Each track wheel of a small mower turns on two sealed 6204 bearings (20 x 47 x 14 mm) on a fixed 20 mm axle. The hub is 44 mm long, and the bearings are pressed in from both ends, flush with its faces. Their seats are 14.1 mm deep, and the bore between them is 41 mm across. The inner rings measure 28.6 mm across the outside.

On most wheels a screw in the axle's end clamps the inner rings in one stack, with up to 35 kN. We need the piece between the two inner rings that passes this force on, so that the bearings aren't loaded sideways against each other. It stands still with the axle and must not touch the seals or the hub. Six wheels a machine, 1,800 pieces a year.

Two 14 mm bearings flush with a 44 mm hub leave 16 mm between their rings, so the length is 16.0 mm. The hub's shoulders are only 15.8 apart. The spacer therefore sets the distance, and the outer rings keep 0.1 mm each to settle.

It is a plain tube. The 20.2 mm bore slides over the axle. The 28 mm outside keeps to the inner rings, clear of the seals and 6.5 mm from the hub all round. That holds only for inner rings this wide: some makes of sealed 6204 allow a shoulder of only about 26.5 mm, and there the spacer could rub on the seals. The bearing order must therefore name a make that allows 28 mm. With its 0.3 mm chamfers and the rings' rounded corners taken off, each end still bears on over 200 mm², so 35 kN gives less than 175 MPa. Mild steel S235 carries that, and a harder steel would gain nothing.

I turn it from tube, part it off and face the second end, because length and squareness are what matter. Zinc plating keeps rust out of the stack.

The model, in build123d:

```python
"""Bearing spacer."""

from math import atan2, cos, degrees, pi, radians, sin, tan
from build123d import *

def polar(centre, radius, angle):
    return centre[0] + radius * cos(radians(angle)), centre[1] + radius * sin(radians(angle))


WHEEL_HUB_L = 44
WHEEL_BEARING = (20, 47, 14)
AXLE_SHOULDER = 28


def turn_at(a, b, c):
    """How far the way a, b, c turns left at b, in radians."""
    return (atan2(c[1] - b[1], c[0] - b[0]) - atan2(b[1] - a[1], b[0] - a[0]) + pi) % (2 * pi) - pi


def outline(corners):
    """A face through corners (u, v) or (u, v, radius)."""
    marks = []
    for a, b, c in zip([corners[-1], *corners], corners, [*corners[1:], corners[0]]):
        here = Vector(b[0], b[1])
        radius = b[2] if len(b) > 2 else 0
        back, on, half = (Vector(a[0], a[1]) - here).normalized(), (Vector(c[0], c[1]) - here).normalized(), abs(turn_at(a, b, c)) / 2
        reach = radius * tan(half)
        marks.append([here + back * reach, here + (back + on).normalized() * radius * (1 / cos(half) - 1), here + on * reach] if radius else [here])
    edges = []
    for mark, following in zip(marks, [*marks[1:], marks[0]]):
        edges += [Edge.make_three_point_arc(*mark)] if len(mark) > 1 else []
        edges += [Edge.make_line(mark[-1], following[0])] if (mark[-1] - following[0]).length > 1e-6 else []
    face = Face(Wire(edges))
    return face if face.normal_at().Z > 0 else -face


def half_section(corners, edge=0.5):
    """The half section of a turned piece from corners (diameter, z), running anticlockwise. Outer corners are chamfered by edge, or by a third value."""
    flat = [(c[0] / 2, c[1]) for c in corners]
    points = []
    for a, b, c, given in zip([flat[-1], *flat], flat, [*flat[1:], flat[0]], corners):
        size = given[2] if len(given) > 2 else edge if b[0] and turn_at(a, b, c) > 1.4 else 0
        points += [polar(b, size, degrees(atan2(p[1] - b[1], p[0] - b[0]))) for p in (a, c)] if size else [b]
    return Plane.XZ * outline(points)


def ring(outer, inner, start, end, edge=0.3):
    return half_section([(inner, start), (outer, start), (outer, end), (inner, end)], edge)


outer = AXLE_SHOULDER
inner = WHEEL_BEARING[0] + 0.2
length = WHEEL_HUB_L - 2 * WHEEL_BEARING[2]
edge = 0.3

with BuildPart() as tube:
    revolve(ring(outer, inner, 0, length, edge), Axis.Z)

result = tube.part
```
